Housing on an outdoor wall for a lidar station's electronics; it also carries the door from which the sensor hangs. 150 a year, IP65.

Datum: centre of the door seam; x across, y up, z toward the wall.
- Wall: four M8 bolts at (±60, ±122), fitted from inside.
- Door: outline 182 × 291, top and bottom arcs R560, corners R12. A 2.5 mm seal cord runs 0.25 inside it.
- Hinge: 5 mm pins on x = −109, z = 0, at y = ±85, fast in this part. The door's knuckles, radius 6, start 1.5 above those levels; a 3 mm ring gap lies below them.
- Door screws: M6, reaching z = 15, at x = ±99.5, y = 100 and −70.
- Door stay: two M4 through the +x wall, y = 117, z = 21.5 and 31.5.
- Equipment: 74 deep, on four M4 at (±66, ±100).
- Entries underneath (x, z): M20 (−33, 64), M16 (17, 23), M12 (36, 68).
- Load: 100 N·m overhang at the wall.

The box needs a tight rim, hinge lugs and inside bosses in one piece. A356 sand cast over a core gives all three, and at 150 a year a pattern is affordable where a pressure die is not. Walls are 3.5 mm with 2 degrees of draft from the seam.

The depth is 93 mm: 74 for the equipment, 15 for the back wall and the bosses on it, and 4 spare. Ribs join the four bosses. The wall bolts sit on pads 20 mm across and 8 mm thick, wall included. 100 N·m over 244 mm is 410 N, shared by two bolts.

A lip widens the rim to 6 mm, so the cord bears on machined metal. Each hinge lug is milled away in its upper half for the door's knuckle; the lower half holds the pin in a 5 mm hole. Beyond the screw's seat the notch is 1.2 mm deeper, so the door's as-cast knuckle turns freely. Entry holes are 0.5 mm over thread size and square to the crowned, drafted underside, so sealing washers lie flat.

The model, in FreeCAD:

```python
"""Box."""

import FreeCAD as App
import Part
from FreeCAD import Vector
from math import asin, cos, pi, radians, sin, sqrt, tan

WALL = 3.5
DRAFT = 2
ROOT_R = 3
BOX_W, BOX_H, BOX_CROWN_R, BOX_CORNER_R = 182, 291, 560, 12
BOX_DEPTH = 93
BOX_EDGE_R = 4
BOX_LIP = 2.5
BOX_LIP_DEPTH = 7
LUG_Y = 85
LUG_LENGTH = 49
LUG_BACK = 22
FAR_LUG_TIP = 108
HINGE_OUT = 109
KNUCKLE_R = 6
KNUCKLE_GAP = 3
KNUCKLE_PLAY = 1.2
NOTCH_FLANK = 92.5
NOTCH_SEAT = 104
NOTCH_R = 3.2  # the cutter rounds the corners between the knuckles
PIN_D = 5
DOOR_SCREW_OUT = 99.5
DOOR_SCREW_UP = 15
DOOR_SCREWS = [(side * DOOR_SCREW_OUT, level * LUG_Y + DOOR_SCREW_UP) for side in (-1, 1) for level in (1, -1)]
WALL_BOLTS = [(x, y) for y in (122, -122) for x in (-60, 60)]
WALL_PAD_D = 20
WALL_PAD_HIGH = 8
PLATE_BOSSES = [(x, y) for y in (100, -100) for x in (-66, 66)]
PLATE_BOSS_D, PLATE_BOSS_HIGH = 12, 15
RIB_HIGH = 6
STAY_Y = 117
STAY_BACK = 10
STAY_REACH = 10.5
STAY_HOLES = (11, 21)
INLET_AT, PROBE_AT = (-33, 64), (17, 23)  # across, and back from the seam
VENT_AT = (36, 68)
INLET_M = 20
GLAND_M = 16
VENT_M = 12
PITCH = {2: 0.4, 3: 0.5, 4: 0.7, 5: 0.8, 6: 1, 8: 1.25}
CLEAR = {2: 2.4, 3: 3.4, 4: 4.5, 6: 6.6, 8: 9}
BOSS_TAP = (4, 9, 11)


def slope(angle):
    return tan(radians(angle))


def polygon(points):
    """The face within a closed polygon."""
    return Part.Face(Part.makePolygon(points + points[:1]))


def cylinder(r, high, place):
    """A cylinder centred on its place."""
    body = Part.makeCylinder(r, high, Vector(0, 0, -high / 2))
    return body.transformed(place.toMatrix())


def inward(z):
    """The place at that depth in the box whose z points back to the seam."""
    return App.Placement(Vector(0, 0, z), App.Rotation(Vector(1, 0, 0), 180))


def turned(*corners):
    """A body of revolution about z through corners (r, z)."""
    section = polygon([Vector(r, 0, z) for r, z in corners])
    return section.revolve(Vector(0, 0, 0), Vector(0, 0, 1), 360)


def tapped(d, thread, drilled):
    """A blind tapped hole, down from z = 0, that ends in the drill's point."""
    core = (d - PITCH[d]) / 2
    return turned((0, 0), (d / 2, 0), (d / 2, -thread), (core, -thread), (core, -drilled), (0, -drilled - core / slope(59)))


def boss(d, high):
    """A drafted boss with a filleted root, sunk into the floor at z = 0."""
    foot = d / 2 + high * slope(DRAFT)
    start = Vector(foot - ROOT_R * 0.9 * slope(DRAFT), 0, ROOT_R * 0.9)
    end = Vector(foot + ROOT_R * 0.6, 0, 0)
    chord = end - start
    r = ROOT_R * 1.3
    sagitta = r - sqrt(r**2 - (chord.Length / 2) ** 2)
    middle = (start + end) * 0.5 + Vector(chord.z, 0, -chord.x) * (sagitta / chord.Length)
    sides = Part.makePolygon([end, Vector(end.x, 0, -1), Vector(0, 0, -1), Vector(0, 0, high), Vector(d / 2, 0, high), start])
    section = Part.Face(Part.Wire(sides.Edges + [Part.Arc(start, middle, end).toShape()]))
    return section.revolve(Vector(0, 0, 0), Vector(0, 0, 1), 360)


def rib(a, b, high):
    """A drafted rib on the floor at z = 0, from a to b."""
    start = Vector(a[0], a[1], 0)
    way = Vector(b[0], b[1], 0) - start
    across = Vector(-way.y, way.x, 0) * (1 / way.Length)
    section = [(-3.5, -1), (3.5, -1), (1.9, 1.2), (1.5, high), (-1.5, high), (-1.9, 1.2)]
    return polygon([start + across * x + Vector(0, 0, z) for x, z in section]).extrude(way)


def barrel(out=0, z=0):
    """The outline of the box at the seam, with its crowned top and bottom, grown by out."""
    w, top = BOX_W / 2 + out, BOX_H / 2 + out
    crown_r, corner_r = BOX_CROWN_R + out, BOX_CORNER_R + out
    crown_y = BOX_H / 2 - BOX_CROWN_R
    # The centre of the corner's arc, and where that arc meets the crown
    cx = BOX_W / 2 - BOX_CORNER_R
    angle = asin(cx / (BOX_CROWN_R - BOX_CORNER_R))
    cy = crown_y + (BOX_CROWN_R - BOX_CORNER_R) * cos(angle)
    ex, ey = crown_r * sin(angle), crown_y + crown_r * cos(angle)
    half = (pi / 2 - angle) / 2
    mx, my = cx + corner_r * cos(half), cy + corner_r * sin(half)

    def at(x, y):
        return Vector(x, y, z)

    outline = [
        Part.Arc(at(w, cy), at(mx, my), at(ex, ey)),
        Part.Arc(at(ex, ey), at(0, top), at(-ex, ey)),
        Part.Arc(at(-ex, ey), at(-mx, my), at(-w, cy)),
        Part.LineSegment(at(-w, cy), at(-w, -cy)),
        Part.Arc(at(-w, -cy), at(-mx, -my), at(-ex, -ey)),
        Part.Arc(at(-ex, -ey), at(0, -top), at(ex, -ey)),
        Part.Arc(at(ex, -ey), at(mx, -my), at(w, -cy)),
        Part.LineSegment(at(w, -cy), at(w, cy)),
    ]
    return Part.Wire([e.toShape() for e in outline])


def tub(out, depth, edge_r):
    """The outline, drafted from the seam to z = depth."""
    body = Part.makeLoft([barrel(out), barrel(out - depth * slope(DRAFT), depth)], True, True)
    return body.makeFillet(edge_r, [e for e in body.Edges if abs(e.CenterOfMass.z - depth) < 0.001])


def lug(profile, y0, y1):
    """A lug of that profile (x, z) from y0 to y1, its ends drafted both ways from the seam."""
    lean = 30 * slope(DRAFT)
    ends = [(y0, 0), (y0 + lean, -30), (y1 - lean, -30), (y1, 0), (y1 - lean, 30), (y0 + lean, 30)]
    body = polygon([Vector(-BOX_W, y, z) for y, z in ends]).extrude(Vector(2 * BOX_W, 0, 0))
    return body.common(profile.translated(Vector(0, -BOX_H, 0)).extrude(Vector(0, 2 * BOX_H, 0)))


def far_lug(depth):
    """The plain lug opposite a hinge, from the seam to z = depth: a block on the box."""
    root = BOX_W / 2 - 2
    tip = FAR_LUG_TIP - 8 * slope(DRAFT)
    back = [(tip - 10 * slope(DRAFT), depth - 4), (tip - 4, depth), (root, depth)]
    return polygon([Vector(x, 0, z) for x, z in [(root, 0), (FAR_LUG_TIP, 0), (tip, 8)] + back])


def hinge_lug():
    """The profile (x, z) of a hinge lug round its knuckle: a block on the box."""
    x, r, root = -HINGE_OUT, KNUCKLE_R, 2 - BOX_W / 2
    toe = (x + r * cos(pi / 4), -r * cos(pi / 4))
    side = x - r + (LUG_BACK - 7) * slope(DRAFT)
    knuckle = Part.Arc(Vector(toe[0], 0, toe[1]), Vector(x, 0, -r), Vector(x - r, 0, 0))
    block = [(x - r, 0), (side, LUG_BACK - 7), (side + 7, LUG_BACK), (root, LUG_BACK), (root, 0), (toe[0] - toe[1], 0), toe]
    sides = Part.makePolygon([Vector(px, 0, pz) for px, pz in block])
    return Part.Face(Part.Wire([knuckle.toShape()] + sides.Edges))


def lug_spans():
    return [(level * LUG_Y - LUG_LENGTH / 2, level * LUG_Y + LUG_LENGTH / 2) for level in (1, -1)]


def notches(flank, z0, z1):
    """The cut in the upper half of each hinge lug, from z0 to z1."""
    length, width = LUG_LENGTH / 2 + KNUCKLE_GAP / 2 + 4, 28
    cuts = []
    for level in (1, -1):
        corner = Vector(-flank - width, level * LUG_Y - KNUCKLE_GAP / 2, z0)
        block = Part.makeBox(width, length, z1 - z0, corner)
        upright = [e for e in block.Edges if e.BoundBox.ZLength > (z1 - z0) / 2]
        cuts.append(block.makeFillet(NOTCH_R, upright))
    return cuts


def entry(at):
    """The place of a fitting on the box's underside, its z pointing out of the wall."""
    x, z = at
    r = BOX_CROWN_R - z * slope(DRAFT)
    out = Vector(x / r, -sqrt(1 - (x / r) ** 2), 0)
    normal = out + Vector(0, 0, slope(DRAFT))
    turn = App.Rotation(Vector(-out.y, out.x, 0), Vector(0, 0, 0), normal, "ZXY")
    return App.Placement(Vector(0, BOX_CROWN_R - BOX_H / 2, z) + out * r, turn)


STAY_X = BOX_W / 2 - WALL - STAY_BACK * slope(DRAFT) - STAY_REACH / cos(radians(DRAFT))


def stay_foot():
    """The place of the stay's pivot in the box: x toward the far wall, y away from the seam."""
    turn = App.Rotation(Vector(1, 0, slope(DRAFT)), Vector(0, 0, 0), Vector(0, -1, 0), "ZXY")
    return App.Placement(Vector(STAY_X, STAY_Y, STAY_BACK), turn)


def stay_screws():
    """The places of a foot's screws on the outside of the wall."""
    across = App.Rotation(Vector(0, 1, 0), 90)
    return [stay_foot() * App.Placement(Vector(STAY_REACH + WALL, y, 0), across) for y in STAY_HOLES]


def box_skin():
    """The box as a solid."""
    parts = [tub(BOX_LIP, BOX_LIP_DEPTH, 2)]
    for y0, y1 in lug_spans():
        parts.append(lug(hinge_lug(), y0, y1))
        parts.append(lug(far_lug(LUG_BACK), y0, y1))
    return tub(0, BOX_DEPTH, BOX_EDGE_R).multiFuse(parts).removeSplitter()


def box_room():
    """The hollow, round the pads for the wall bolts and the ribbed bosses for the equipment plate."""
    room = tub(-WALL, BOX_DEPTH - WALL, ROOT_R)
    pads = [boss(WALL_PAD_D, WALL_PAD_HIGH - WALL).translated(Vector(x, y, 0)) for x, y in WALL_BOLTS]
    bosses = [boss(PLATE_BOSS_D, PLATE_BOSS_HIGH - WALL).translated(Vector(x, y, 0)) for x, y in PLATE_BOSSES]
    ribs = [rib(PLATE_BOSSES[a], PLATE_BOSSES[b], RIB_HIGH - 1) for a, b in ((0, 1), (2, 3), (0, 3), (1, 2))]
    floor = inward(BOX_DEPTH - WALL).toMatrix()
    for group in (pads, bosses, ribs):
        room = room.cut([s.transformed(floor) for s in group])
    return room.removeSplitter()


box = box_skin().cut(box_room())
# The upper half of each hinge lug is cut back for the door's knuckle
box = box.cut(notches(NOTCH_FLANK, -2 * KNUCKLE_R, KNUCKLE_R))
# Beyond the screw's seat the floor is lower, so that the cast knuckle turns freely
box = box.cut(notches(NOTCH_SEAT, KNUCKLE_R, KNUCKLE_R + KNUCKLE_PLAY))

holes = [cylinder(CLEAR[4] / 2, 3 * WALL, place) for place in stay_screws()]
holes.append(Part.makeCylinder(PIN_D / 2, BOX_H, Vector(-HINGE_OUT, -BOX_H / 2, 0), Vector(0, 1, 0)))
for x, y in DOOR_SCREWS:
    holes.append(Part.makeCylinder(3, 2 * LUG_BACK + 2, Vector(x, y, -LUG_BACK - 1)))
for x, y in PLATE_BOSSES:
    hole = tapped(*BOSS_TAP).translated(Vector(x, y, 0))
    holes.append(hole.transformed(inward(BOX_DEPTH - PLATE_BOSS_HIGH).toMatrix()))
for x, y in WALL_BOLTS:
    holes.append(Part.makeCylinder(CLEAR[8] / 2, 2 * WALL_PAD_HIGH + 2, Vector(x, y, BOX_DEPTH - WALL_PAD_HIGH - 1)))
for at, thread in ((INLET_AT, INLET_M), (PROBE_AT, GLAND_M), (VENT_AT, VENT_M)):
    holes.append(cylinder((thread + 0.5) / 2, 3 * WALL, entry(at)))

result = box.cut(holes).removeSplitter()
Part.show(result)
```
